The embroidery hoop hangs between two arms in front of a moving crossbar. This is the left one. Datum: its outer screw hole, on its top face; "inward" is toward the hoop.

- Crossbar: 22 mm deep, lies on the top face; M4 screws at 0 and 36 mm inward.
- The hoop's tab, 1.5 mm thick, slides onto the top from the front and reaches 6 mm outward. A 4 mm stop pin and a 4.02 mm catch pin, both pressed in 2 mm inward, hold it, 195 and 270 mm forward.
- A spring clip is fixed by two M3 screws 2 mm inward, 136 and 148 mm forward.
- Room: the sewing surface is 16 mm below, fixed parts pass 12 mm above, and the hoop's ring starts 29 mm inward.
- Load at the hoop's centre, 236 mm forward: 12.5 N down, 60 N sideways or lengthways. Sag up to 1 mm is allowed.
- Garments brush along it. 200 a year.

Cloth rubs on this arm all day, so it is polished stainless steel without a coating that could wear off. It is laser-cut from 3 mm sheet, with one bend.

Flat, the 19 mm wide arm would sag over 4 mm. A flange along its outer edge, rising 10 mm above the top face, stays under the parts that pass at 12 mm and clear of the hoop's tab. It raises the section's stiffness from 43 to about 1,250 mm⁴. The sag is then about 0.7 mm, mostly in the 19 mm next to the crossbar, where the flange hasn't started yet. There the plate widens toward the two screws.

With square ends, the flange would catch the garments: the front one would step out 9 mm from the plate's edge and stand 10 mm high, with sharp corners. So the front end is cut at 45° in the flat blank, and cloth slides out and up along it. The flange has its full height from 249 mm forward, which is still beyond the load at 236 mm, so the slope adds no sag. The rear end's top corner is rounded by 5 mm. The outer edges are broken by 0.5 mm before polishing; the holes are only deburred, so that pins and threads keep the sheet's full 3 mm.

Sideways, 60 N × 191 mm bends the 28 mm wide section with 11,500 / 392 = 29 MPa.

The pins get 4 mm holes to press into. These are cut undersize and reamed to 4 H7, since a laser holds a hole only to about 0.1 mm; retaining compound secures the pins. The clip's M3 threads are cut in the sheet, so the clip needs no nuts below.

The part in build123d (millimetres):

```python
"""Left hoop arm."""

from math import radians, sin, tan
from build123d import *

UP = (0, 0, 1)
DOWN = (0, 0, -1)
RIGHT = (1, 0, 0)
BACK = (0, 1, 0)
CUT = Mode.SUBTRACT
CLEAR = {2.5: 2.9, 3: 3.4, 4: 4.5, 5: 5.5, 6: 6.6, 8: 9}
BAR_Y = 256
ARM_HOLE_PITCH = 36
HOOP_ARM_T = 3
HOOP_Y = 20
HOOP_PIN_Y = HOOP_Y + 41
HOOP_CATCH_Y = HOOP_Y - 34
CLIP_SCREWS = (88, 100)


def at(point, z=UP, x=None):
    """A place whose z axis points along z."""
    return Location(Plane(origin=point, z_dir=z, x_dir=x or (BACK if abs(tuple(z)[0]) > 0.99 else RIGHT if abs(tuple(z)[0]) < 1e-9 else None)))


def outline(points):
    """A face within straight lines; a third number rounds that corner."""
    corners, runs = [Vector(p[0], p[1]) for p in points], []
    for k, corner in enumerate(corners):
        before, after = (corners[k - 1] - corner).normalized(), (corners[(k + 1) % len(corners)] - corner).normalized()
        r, half = (points[k][2] if len(points[k]) > 2 else 0), radians(before.get_angle(after)) / 2
        runs.append([corner + before * r / tan(half), corner + (before + after).normalized() * (r / sin(half) - r), corner + after * r / tan(half)] if r else [corner])
    edges = []
    for run, following in zip(runs, runs[1:] + runs[:1]):
        if len(run) == 3:
            edges.append(Edge.make_three_point_arc(*run))
        if (following[0] - run[-1]).length > 1e-5:
            edges.append(Edge.make_line(run[-1], following[0]))
    return Face(Wire(edges))


def folded(path, t, r=None):
    """The section of a bent sheet, which lies to the left of the path; a third number is that bend's inside radius."""
    points, near, far = [Vector(p[0], p[1]) for p in path], [], []
    for k, point in enumerate(points):
        ways = [(b - a).normalized() for a, b in zip(points[max(k - 1, 0) : k + 1], points[max(k - 1, 0) + 1 : k + 2])]
        first, last = Vector(-ways[0].Y, ways[0].X), Vector(-ways[-1].Y, ways[-1].X)
        other, turn = point + (first + last) * (t / (1 + first.dot(last))), ways[0].cross(ways[-1]).Z
        inside = path[k][2] if len(path[k]) > 2 else r or t
        near.append((point.X, point.Y, (inside + t * (turn > 0)) * (abs(turn) > 1e-9)))
        far.append((other.X, other.Y, (inside + t * (turn < 0)) * (abs(turn) > 1e-9)))
    return outline(near + far[::-1])


def along_x(sketch, x, mode=Mode.ADD):
    """Extrudes a sketch in (y, z) between the limits x."""
    extrude(Plane.YZ.offset(x[0]) * sketch, x[1] - x[0], dir=RIGHT, mode=mode)


def along_y(sketch, y, mode=Mode.ADD):
    """Extrudes a sketch in (x, z) between the limits y."""
    extrude(Plane.XZ.offset(-y[0]) * sketch, y[1] - y[0], dir=BACK, mode=mode)


def along_z(sketch, z, mode=Mode.ADD):
    """Extrudes a sketch in (x, y) between the limits z."""
    extrude(Plane.XY.offset(z[0]) * sketch, z[1] - z[0], dir=UP, mode=mode)


def bosses(points, way, d, length, mode=Mode.ADD):
    with Locations(*[at(point, way) for point in points]):
        Cylinder(d / 2, length, align=(Align.CENTER, Align.CENTER, Align.MIN), mode=mode)


def holes(points, way, d, depth):
    bosses(points, way, d, depth, CUT)


side = -1

t, tip = HOOP_ARM_T, HOOP_Y - BAR_Y - 55
with BuildPart() as arm:
    along_z(outline([(side * x, y, r) for x, y, r in [(7, 11, 3), (-46, 11, 3), (-46, -11, 3), (-12, -45, 20), (-12, tip, 6), (7, tip, 3)]]), (-t, 0))
    along_y(folded([(0, -t), (side * 16, -t), (side * 16, 10)][::side], t), (tip + 25, -30))  # stiffening flange
    # Its front end slopes out and up, as a cut at 45 degrees in the flat blank leaves it
    along_z(outline([(side * 7, tip + 25), (side * 17, tip + 20), (side * 17, tip + 35)]), (-t - 1, 11), CUT)
    along_x(outline([(tip + 28, 0), (tip + 37, 5), (tip + 43, 11), (tip + 28, 11)]), sorted((side * 12, side * 17)), CUT)
    fillet([e for e in arm.edges() if abs(e.center().Y + 30) < 0.01 and abs(e.center().Z - 10) < 0.01], 5)  # its rear end's top corner
    # The outer edges are broken by 0.5 before polishing
    holes([(0, 0, 0), (-side * ARM_HOLE_PITCH, 0, 0)], DOWN, CLEAR[4], t)
    holes([(-side * 2, HOOP_Y + y - BAR_Y, 0) for y in CLIP_SCREWS], DOWN, 3, t)
    holes([(-side * 2, y - BAR_Y, 0) for y in (HOOP_PIN_Y, HOOP_CATCH_Y)], DOWN, 4, t)  # the pins that drive the hoop's tab

result = arm.part
```
